- Holds the small secondary mirror in the mouth of a space telescope and blocks as little light as it can.
- Datum: centre of the tube's front end face; depths run into the tube.
- Tube: carbon fibre, 140 mm outside, 136 inside.
- Mirror cup: 50 mm across, about 0.1 kg, with three M3 threads on an 18.5 mm radius at 30°, 150° and 270°. Its front face is at depth 8.5, behind a 1.5 mm adjusting shim. Screws come from the front.
- A plate in front has three 3 mm bars at the same three angles.
- Light beam: 124 mm across.
- Launch at 7.5 g. An error of 0.1 mm in mirror spacing moves the focus by 3.5 mm, so growth with temperature matters.
- Quantity: one a year.

Spacing is the hard demand, so the material is titanium, which grows about a third as much as aluminium. One piece milled from plate has no joints to creep.

A 3 mm flange seats on the tube's end and sets the depth. Behind it a 135.6 mm spigot leaves 0.2 mm all round for a silicone bond. The part is 10 mm thick, so the hub's rear face lies at depth 7, ready for the shim.

Three vanes, 3 mm wide, lie behind the front plate's bars and shade almost nothing more. The 46 mm hub stays within the 50 mm cup's outline. Each vane is 10 mm deep and 39 long. At 7.5 g the cup pulls with 7.4 N, which bends the vanes by less than 0.001 mm. The windows' corners have 3.5 mm radii for the cutter.

The part in build123d (millimetres):

```python
"""Spider. Its flange seats on the tube's end.

Z runs into the tube from the flange's front face, 3 mm in front of the brief's datum.
"""

import math
from collections import namedtuple
from build123d import *

APERTURE = 124
TUBE_D = 140
TUBE_WALL = 2
SPIDER_FLANGE = 3
SPIDER_T = 10
SPIDER_HUB_R = 23
SECONDARY_SCREW_R = 18.5
BOND = 0.2  # silicone between the tube and the spigot, all round
Metric = namedtuple("Metric", "pitch clear cap key button dome flats nut")
M = {
    3: Metric(0.5, 3.4, 5.5, 2.5, 5.7, 1.65, 5.5, 2.4),
    4: Metric(0.7, 4.5, 7, 3, 7.6, 2.2, 7, 3.2),
    5: Metric(0.8, 5.5, 8.5, 4, 9.5, 2.75, 8, 4.7),
    6: Metric(1, 6.6, 10, 5, 10.5, 3.3, 10, 5.2),
    8: Metric(1.25, 9, 13, 6, 14, 4.4, 13, 6.8),
    10: Metric(1.5, 11, 16, 8, 17.5, 5.5, 16, 8.4),
    16: Metric(2, 17.5, 24, 14, 28, 8.8, 24, 14.8),
}
ON = (Align.CENTER, Align.CENTER, Align.MIN)
UNDER = (Align.CENTER, Align.CENTER, Align.MAX)


def cos(angle):
    return math.cos(math.radians(angle))


def sin(angle):
    return math.sin(math.radians(angle))


def polar(r, azimuth):
    return r * cos(azimuth), r * sin(azimuth)


def ring_of(r, angles, z=0):
    return [Pos(*polar(r, a), z) for a in angles]


def seen_from_above(places, z):
    return [Pos(p.position.X, p.position.Y, z) for p in places]


def drill(places, d, depth):
    """Holes that go in along each place's -z."""
    with Locations(*places):
        Cylinder(d / 2, depth, align=UNDER, mode=Mode.SUBTRACT)


SECONDARY_SCREWS = ring_of(SECONDARY_SCREW_R, (30, 150, 270))


def three_windows(outer_r, hub_r, vane, corner):
    with BuildSketch() as windows:
        Circle(outer_r)
        Circle(hub_r, mode=Mode.SUBTRACT)
        with PolarLocations(outer_r / 2, 3, 30):
            Rectangle(outer_r + 2, vane, mode=Mode.SUBTRACT)
        fillet(windows.vertices(), corner)
    return windows.sketch


with BuildPart() as spider:
    Cylinder(TUBE_D / 2, SPIDER_FLANGE, align=ON)
    Cylinder(TUBE_D / 2 - TUBE_WALL - BOND, SPIDER_T, align=ON)
    extrude(three_windows(APERTURE / 2, SPIDER_HUB_R, 3, 3.5), SPIDER_T, mode=Mode.SUBTRACT)
    drill(seen_from_above(SECONDARY_SCREWS, SPIDER_T), M[3].clear, SPIDER_T)

result = spider.part
```
